Background: a trap's duct tilts between the two legs of a yoke and is held by spring-loaded friction washers. At each pivot this part carries the leg, and sets how far the springs are pressed when the bolt is tight.

Stack, from the floor of the pocket in the pivot pin:
- pocket 3 mm deep, 10.1 × 12.4 mm;
- fibre washer 1.5 mm, yoke leg 5 mm with a 12.5 mm hole, fibre washer 1.5 mm;
- steel thrust washer 3 mm, which must not turn on this part; its hole is 12.2 mm, with flats 10.2 mm apart;
- five disc springs of 12.2 mm bore, 9.75 mm high when free, which give the required 2.3 kN at 8 mm.

An M8 bolt with a flat washer closes the stack with 6 kN. The leg bears with 134 N and turns by hand. The outer fibre washer drags with 4 N m, none of which may reach the bolt. 600 a year, for wet air.

Adding up the stack gives the length: 3 + 1.5 + 5 + 1.5 + 3 + 8 = 22 mm. The bolt then tightens on solid metal, and the springs always end up at 8 mm, whoever does the fitting. For that reason the ends are faced to length.

I turn it from 12 mm stainless bar, with an 8.2 mm bore for the bolt. Two flats, 10 mm apart, run the whole length. At one end they key into the pin's pocket, and further out they hold the thrust washer, so the 4 N m goes into the pin and cannot loosen the bolt. Flats along the full length need only one milling set-up, and the leg still turns on two round faces of about 113° each.

The flats leave 0.9 mm of wall and a section of 51 mm², which sees under 120 MPa from the bolt. Chamfers of 0.3 mm lead it into the washers.

The model, in OpenSCAD:

```openscad
// Tilt bush. The bolt is tight against it. It carries the yoke and sets the discs' height, and its flats lead the thrust washer's drag into the pin, past the bolt

$fn = 96;

FIBRE_T = 1.5;
YOKE_T = 5;
THRUST_T = 3;
DISC_T = 1.5;
DISC_CONE = 0.1;
DISC_COUNT = 5;
DISC_STACK = DISC_COUNT * (DISC_T + DISC_CONE);
TILT_BUSH_D = 12;
TILT_BUSH_BORE = 8.2;
TILT_BUSH_AF = 10;
TILT_BUSH_EDGE = 0.3;
KEY_DEPTH = 3;
TILT_BUSH_LENGTH = KEY_DEPTH + 2 * FIBRE_T + YOKE_T + THRUST_T + DISC_STACK;
eps = 0.01;

module block(x0, x1, y0, y1, z0, z1) {
    translate([x0, y0, z0])
        cube([x1 - x0, y1 - y0, z1 - z0]);
}

module round_bar(r, z0, z1, edge = 0) {
    rotate_extrude()
        polygon([
            [0, z0],
            [r - edge, z0],
            if (edge > 0) [r, z0 + edge],
            if (edge > 0) [r, z1 - edge],
            [r - edge, z1],
            [0, z1]
        ]);
}

difference() {
    round_bar(TILT_BUSH_D / 2, 0, TILT_BUSH_LENGTH, TILT_BUSH_EDGE);
    round_bar(TILT_BUSH_BORE / 2, -eps, TILT_BUSH_LENGTH + eps);
    for (a = [0, 180])
        rotate([0, 0, a])
            block(TILT_BUSH_AF / 2, TILT_BUSH_D, -TILT_BUSH_D, TILT_BUSH_D, -eps, TILT_BUSH_LENGTH + eps);
}
```
